Between a short air cylinder and the pincer that it works, we need a body that joins the two.

The cylinder points down. Its face is 75 mm square, with M8 threads on a 56.5 mm square, 17 mm deep, and a boss of 45 mm that stands out by 28 mm. The rod is on the axis. When it retracts, its M16 lock nut rises to 37 mm below the face, followed by a round fitting of 27 mm.

Two steel side plates, 5 mm thick, hold the jaws' pivots. Their inner faces must lie 75 mm apart, parallel, and each is held by two M6 screws, 24 mm apart, 39 mm below the cylinder's face. The plates end 28 mm below that face.

At 6 bar the rod pulls with 1.7 kN, and the plates push back through this part. 12 a year, indoors.

The body sets how far apart and how parallel the side plates stand, so it is milled from one block of 6061-T6 and anodised. A welded box would need machining anyway.

Its outline repeats the cylinder's 75 mm square, and two opposite faces serve directly as seats for the plates. It is 50 mm high: 28 mm for the boss, then 22 mm on which the plates lap. The M6 threads sit at the middle of that lap, below the boss.

A through bore of 45.5 mm clears the boss, and the lock nut as it rises. Four 9 mm holes take M8 x 65 screws from below, which reach 15 mm into the cylinder.

The M6 threads are 13 mm deep and stop short of the bore. Four screws share 1.7 kN, about 420 N each.

CAD program (FreeCAD, mm):

```python
"""Pincer head. z = 0 is its lower end; the cylinder's face lies on its top, at z = 50."""

import FreeCAD as App
import Part
from FreeCAD import Vector

CLEAR = {4: 4.5, 5: 5.5, 6: 6.6, 8: 9, 10: 11, 12: 13.5, 16: 17.5, 20: 22}
CYLINDERS = {40: (54, 38, 6, 16, 12, 1.25, 24, 30, 105, 35, 20), 50: (65, 46.5, 8, 20, 16, 1.5, 32, 37, 106, 40, 28),
             63: (75, 56.5, 8, 20, 16, 1.5, 32, 37, 121, 45, 28), 140: (157, 128, 12, 32, 27, 2, 54, 65, 160, 71, 43)}
PINCER_HEAD_T = 50
PINCER_SCREWS_U = (-12, 12)
CHEEK_LAP = 22
DOWN = Vector(0, 0, -1)


def square_of(side, x=0, y=0, z=0):
    return [Vector(u, v, z) for u in (x - side / 2, x + side / 2) for v in (y - side / 2, y + side / 2)]


def hole(body, d, depth, points, way=DOWN):
    return body.cut([Part.makeCylinder(d / 2, depth, p, way) for p in points])


PINCER_HEAD = CYLINDERS[63][0]


def make_pincer_head():
    head = Part.makeBox(PINCER_HEAD, PINCER_HEAD, PINCER_HEAD_T, Vector(-PINCER_HEAD / 2, -PINCER_HEAD / 2, 0))
    head = head.makeFillet(3, [e for e in head.Edges if e.BoundBox.ZLength > PINCER_HEAD_T / 2])
    head = hole(head, CYLINDERS[63][9] + 0.5, PINCER_HEAD_T, [Vector(0, 0, PINCER_HEAD_T)])
    head = hole(head, CLEAR[8], PINCER_HEAD_T, square_of(CYLINDERS[63][1], z=PINCER_HEAD_T))
    for side in (-1, 1):
        head = hole(head, 6, 13, [Vector(u, side * PINCER_HEAD / 2, CHEEK_LAP / 2) for u in PINCER_SCREWS_U],
                    Vector(0, -side, 0))
    return head


result = make_pincer_head()
Part.show(result)
```
